- Carries an infrared receiver board, 15 × 18 mm, at the front of a robot car's left wing, and passes the wing on to a further plate.
- It lies on the end of a plate below, held by one M4 screw on which it can turn. On that lower plate a microphone board begins 9 mm behind the screw and stands higher than this part's underside.
- A radio plate bolts on top of one end with an M4 screw, reaching 6.5 mm round it. It extends 43.5 mm beyond that screw.
- The receiver board sits on a 10 × 10 mm foam pad, and the screwdriver must pass it.
- A 5 N knock may land on the radio plate's far end.
- 1,000 a year.

The receiver takes the middle of the plate, so the holding screw has to stand beside it. I put that screw on a lobe, 16 mm from the plate's centre line. The board's edge comes to about 8 mm and the screw head starts at 12 mm, which leaves 4 mm between them. The lobe's round end reaches 6.5 mm behind the screw, so it clears the microphone board by 2.5 mm.

The radio plate bolts to one of two end holes, 37 mm apart. Its end stops 4.5 mm short of the receiver board. The other end hole is spare.

The radio plate's far end can stand up to 24.5 + 43.5 = 68 mm from the holding screw. A knock there puts 5 × 68 = 340 N mm on the section through the lobe's hole, (13 − 5) × 4²/6 = 21 mm³. That is 16 MPa, and thin MDF is rated at 23. The part is laser-cut from 4 mm board.

CAD program (FreeCAD, mm):

```python
"""Receiver carrier."""

import math
import FreeCAD as App
import Part
from FreeCAD import Vector

SIDES = (-1, 1)
PLATE = 4  # MDF
HOLE = 5  # in the plates, for M4
CARRIER_PITCH, CARRIER_END, CARRIER_MIDDLE = 37, 13, (16, 18)
LOBE_L = 16


def lozenge(ends, end_d, full, width):
    """Outline along x: round ends about the two x of ends, and the full width between the two x of full."""
    flanks = []
    for centre, corner, way in zip(ends, full, SIDES):
        run = abs(corner - centre)
        turn = math.atan2(width / 2, -run) - math.acos(end_d / 2 / math.hypot(run, width / 2))
        flanks.append((centre + way * end_d / 2 * math.cos(turn), end_d / 2 * math.sin(turn)))
    (x0, y0), (x1, y1) = flanks
    back = Part.makePolygon([Vector(x0, y0), Vector(full[0], width / 2), Vector(full[1], width / 2), Vector(x1, y1)])
    right_end = Part.Arc(Vector(x1, y1), Vector(ends[1] + end_d / 2, 0), Vector(x1, -y1)).toShape()
    front = Part.makePolygon([Vector(x1, -y1), Vector(full[1], -width / 2), Vector(full[0], -width / 2), Vector(x0, -y0)])
    left_end = Part.Arc(Vector(x0, -y0), Vector(ends[0] - end_d / 2, 0), Vector(x0, y0)).toShape()
    return Part.Face(Part.Wire(back.Edges + [right_end] + front.Edges + [left_end]))


def about_zero(length):
    return -length / 2, length / 2


lobe = True

outline = lozenge(about_zero(CARRIER_PITCH), CARRIER_END, about_zero(CARRIER_MIDDLE[0]), CARRIER_MIDDLE[1])
plate = outline.extrude(Vector(0, 0, PLATE))
holes = [Vector(x, 0, 0) for x in about_zero(CARRIER_PITCH)]
if lobe:
    r = CARRIER_END / 2
    sides = Part.makePolygon([Vector(-r, LOBE_L), Vector(-r, 0), Vector(r, 0), Vector(r, LOBE_L)])
    tip = Part.Arc(Vector(r, LOBE_L), Vector(0, LOBE_L + r), Vector(-r, LOBE_L)).toShape()
    tongue = Part.Face(Part.Wire(sides.Edges + [tip])).extrude(Vector(0, 0, PLATE))
    plate = plate.fuse(tongue).removeSplitter()
    holes.append(Vector(0, LOBE_L, 0))
for place in holes:
    plate = plate.cut(Part.makeCylinder(HOLE / 2, PLATE, place))

result = plate
Part.show(result)
```
